This part is the outer housing of the tower on a robotic mower's charging station, in sun and rain. Coordinates: x toward the mower from the back's screw seats, y from the middle, z from the base plate. The back brings six 3.5 mm screws at (±120, 19), (±120, 79) and (±38, 121) in y and z, and a snap tab inside each flank at x 27, z 16. Its edge runs from x 44 at the foot to 40 at z 111 and 42 at z 136, then out to 73 at z 158 and back to 63 at the top. The plate gives room to x -33 and y ±160. Under two rubber caps of 45 mm bore, at x 13, y ±112, a driver must reach screws at x 8, y ±108. A wire terminal, 24 x 20 mm with two 2.9 mm screws 36 mm apart, looks out at z 30, its flange at x -3; a 7 mm grommet sits at y 46, z 16. The sloping top carries a badge in a field of 82 x 35 mm. We need 20,000 a year.

Sun and rain all year call for ASA, which keeps its colour unpainted. The hood is one shell with 2.5 mm walls (3.5 mm in the slopes round the terminal), about 300 mm wide, and open toward the back and the plate. Its seam with the back runs round the edge that faces the mower.

It draws away from the mower, so the flanks have 1 degree of draft. Six tubular bosses run from the front wall to the back's screw seats, and the screws come from behind, out of sight.

On each shoulder stands a round neck 13 mm high and 46 mm across, over which the cap is stretched. Its 41 mm opening is the way for the driver to the screw below, and the raised edge keeps out water that runs along the shoulder.

The terminal sits in a sunk field, so it doesn't stand out from the face, with two small bosses for its screws. A window of 11 x 14 mm in each flank takes the back's snap tab. Necks and windows lie across the draw and need slides.

The model, in FreeCAD:

```python
"""Tower hood, in the station's axes: the brief's x 0 is at x = -458 here (TOWER_SEAT), and its z 0 at z = 39 (PLINTH_Z)."""

import math
import FreeCAD as App
import Part
from FreeCAD import Vector

TOWER_WALL = 2.5
SIDES = (-1, 1)
PLINTH_Z = 39
TOWER_X, TOWER_LEAN, TOWER_Y, SHOULDER_Z, HUMP_Y = -487, 0.055, (149, 141), 143, 57
TOWER_BACK = [(-410, 5), (-411, 39), (-415, 150), (-414, 174), (-382, 196), (-397, 222)]
TOWER_CAP = (-445, 112)
TOWER_SCREWS, TOWER_SEAT = [(120, 58), (120, 118), (38, 160)], -458
TERMINAL_X, TERMINAL_Z, LATCH_AT, LEAD_AT = -471, 69, (-431, 55), (46, 55)
TERMINAL_SEAT, TERMINAL_SCREW_Y = TERMINAL_X + 10, 18
LATCH_WINDOW = (11, 14)


def pairs(spots):
    return [(p[0], side * p[1], *p[2:]) for p in spots for side in SIDES]


def rect(length, width, r=0, x=0, y=0):
    return [(x + i * length / 2, y + j * width / 2, r) for i, j in ((-1, -1), (1, -1), (1, 1), (-1, 1))]


def lean(height, draft):
    return abs(height) * math.tan(math.radians(draft))


def outline(corners, inset=0, place=lambda u, v: (u, v, 0)):
    """A wire through corners (u, v, radius), set in by inset."""
    points = [Vector(c[0], c[1], 0) for c in corners]
    hand = math.copysign(1, sum(a.cross(b).z for a, b in zip(points, points[1:] + points[:1])))
    runs = []
    for k, p in enumerate(points):
        a, b = (p - points[k - 1]).normalize(), (points[(k + 1) % len(points)] - p).normalize()
        turn = math.atan2(a.cross(b).z, a.dot(b))
        p = p + Vector(0, 0, hand).cross(a + b) * (inset / (1 + a.dot(b)))
        r = corners[k][2] and max(corners[k][2] - inset * hand * math.copysign(1, turn), 0.3)
        back = r * math.tan(abs(turn) / 2)
        runs.append([p - a * back, p + (b - a).normalize() * (r / math.cos(turn / 2) - r), p + b * back] if r else [p])
    runs, edges = [[Vector(*place(p.x, p.y)) for p in run] for run in runs], []
    for run, ahead in zip(runs, runs[1:] + runs[:1]):
        if len(run) > 1:
            edges.append(Part.Arc(*run).toShape())
        edges.append(Part.LineSegment(run[-1], ahead[0]).toShape())
    return Part.Wire(edges)


def stack(corners, levels):
    """One outline at levels (z, inset), joined by ruled faces."""
    return Part.makeLoft([outline(corners, inset, lambda u, v: (u, v, z)) for z, inset in levels], True, True)


def prism(corners, z0, z1, draft=1, inset=0):
    """The outline at z0, narrowing toward z1 by the draft."""
    if not draft:
        return Part.Face(outline(corners, inset, lambda u, v: (u, v, z0))).extrude(Vector(0, 0, z1 - z0))
    return stack(corners, [(z0, inset), (z1, inset + lean(z1 - z0, draft))])


def across(corners, y0, y1, inset=0):
    """A side view (x, z, radius), run along y."""
    return Part.Face(outline(corners, inset, lambda u, v: (u, y0, v))).extrude(Vector(0, y1 - y0, 0))


def spun(profile):
    """A profile (r, z) or (r, z, corner radius), turned about z."""
    face = Part.Face(outline([(*p, 0)[:3] for p in profile], 0, lambda u, v: (u, 0, v)))
    return face.revolve(Vector(0, 0, 0), Vector(0, 0, 1), 360)


def peg(d, z0, z1, draft=1):
    """A round of diameter d at z0, narrowing toward z1 by the draft."""
    return spun([(0, z0), (d / 2, z0), (d / 2 - lean(z1 - z0, draft), z1), (0, z1)])


def pilot(screw_d, z0, z1):
    """The cored hole for a thread-forming screw, from its mouth at z0."""
    way, r = math.copysign(1, z1 - z0), 0.4 * screw_d
    return spun([(0, z0 - way), (r + 0.4, z0 - way), (r + 0.4, z0), (r, z0 + way * 0.6), (r - lean(z1 - z0, 0.5), z1), (0, z1)])


def at(spots, shape):
    return [shape.translated(Vector(*spot)) for spot in spots]


def along_x(shape, y=0, z=0):
    """A shape built along z, laid along x."""
    return shape.transformed(App.Placement(Vector(0, y, z), App.Rotation(Vector(1, 1, 1), 120)).toMatrix())


def along_y(shape, x=0, z=0):
    """A shape built along z, laid along y."""
    return shape.transformed(App.Placement(Vector(x, 0, z), App.Rotation(Vector(1, 0, 0), -90)).toMatrix())


def hood_body(wall=0):
    """The tower's outside, or with a wall its inside, from sections behind its leaning face."""

    def section(depth):
        drop = lambda r: r - math.sqrt(r * r - (r - depth) ** 2) if depth < r else 0
        grow = lean(depth, 1) - wall  # one degree of draft on flanks and shoulders
        side, edge, hump_edge = (drop(r - wall) - grow for r in (26, 8, 10))
        past = max(depth + wall - 28, 0)
        top = 149 + math.sqrt((50 - wall) ** 2 - (50 - wall - min(depth, 28 - wall)) ** 2) + past * (0.44 - 0.0023 * past)
        tip = max(past - 45, 0) ** 2 / 130
        half = [
            (TOWER_Y[0] + 1 - side, 20 - wall, 0),
            (TOWER_Y[1] - side, SHOULDER_Z - edge, 7 - wall),
            (HUMP_Y + 2 - hump_edge, SHOULDER_Z - edge, 7 + wall + min(depth, 6)),
            (HUMP_Y - hump_edge, top + 2, 7 - wall + min(depth, 3) + tip),
        ]
        return outline(half + [(-y, z, r) for y, z, r in half[::-1]], 0, lambda u, v: (TOWER_X + wall + depth + TOWER_LEAN * (v - PLINTH_Z), u, v))

    front, rear = (0.5, 1.5, 3.3, 6, 9, 12, 15, 18, 21, 23.5, 28 - wall), (28 - wall, 46, 64, 82, 100)
    recess = [
        outline([(-y0 - wall, z0 - wall, 0), (y0 + wall, z0 - wall, 0), (y1 + wall, z1 + wall, 0), (-y1 - wall, z1 + wall, 0)], 0, lambda u, v: (x + wall, u, v))
        for x, y0, y1, z0, z1 in ((TOWER_X - 3, 44, 37, 10, 100), (TERMINAL_X, 27, 25, 11, 85))
    ]
    front, rear = [Part.makeLoft([section(depth) for depth in run], True, False, False, 8) for run in (front, rear)]
    return front.fuse(rear).cut(Part.makeLoft(recess, True, True)).Solids[0]


def behind_tower(wall=0):
    """All that lies behind the tower; with a wall, behind the hood's rim."""
    return across([(x, z, 0) for x, z in TOWER_BACK] + [(-330, TOWER_BACK[-1][1], 0), (-330, TOWER_BACK[0][1], 0)], -200, 200, -wall)


def under_tower():
    return across([(-520, PLINTH_Z - 0.3, 0), (TOWER_X, PLINTH_Z, 0), (-330, PLINTH_Z + 1.4, 0), (-330, 0, 0), (-520, 0, 0)], -200, 200)


neck = spun([(0, SHOULDER_Z - 1), (23.2, SHOULDER_Z - 1), (23.05, SHOULDER_Z + 9), (23.05, SHOULDER_Z + 12), (22.5, SHOULDER_Z + 13), (0, SHOULDER_Z + 13)])
bosses = [along_x(peg(8, TOWER_X, TOWER_SEAT).cut(pilot(3.5, TOWER_SEAT, TOWER_X - 1)), side * y, z) for y, z in TOWER_SCREWS for side in SIDES]
bosses += [along_x(peg(6.4, TERMINAL_X, TERMINAL_SEAT), side * TERMINAL_SCREW_Y, TERMINAL_Z) for side in SIDES]

body = hood_body()
badge = along_x(prism(rect(82, 11, 2, 0, 204), -460, -395, 0)).cut(body.translated(Vector(1.6, 0, 0)))
hood = body.cut(badge)  # recess for the badge
hood = hood.fuse(at(pairs([TOWER_CAP]), neck))
hood = hood.cut(hood_body(TOWER_WALL).cut(bosses))
hood = hood.cut([behind_tower(TOWER_WALL), under_tower()])
hood = hood.cut(at(pairs([TOWER_CAP]), peg(41.4, SHOULDER_Z + 14, SHOULDER_Z - 4)))
for side in SIDES:
    hood = hood.cut(along_y(prism(rect(*LATCH_WINDOW), side * 155, side * 140, 2), *LATCH_AT))
hood = hood.cut([along_x(prism(rect(25, 21), TERMINAL_X - 1, TERMINAL_X + 4), 0, TERMINAL_Z), along_x(peg(7, TOWER_X - 2, TOWER_X + 8, 0), *LEAD_AT)])
hood = hood.cut([along_x(pilot(2.9, TERMINAL_SEAT, TERMINAL_X + 1.5), side * TERMINAL_SCREW_Y, TERMINAL_Z) for side in SIDES])

result = hood.removeSplitter()
Part.show(result)
```
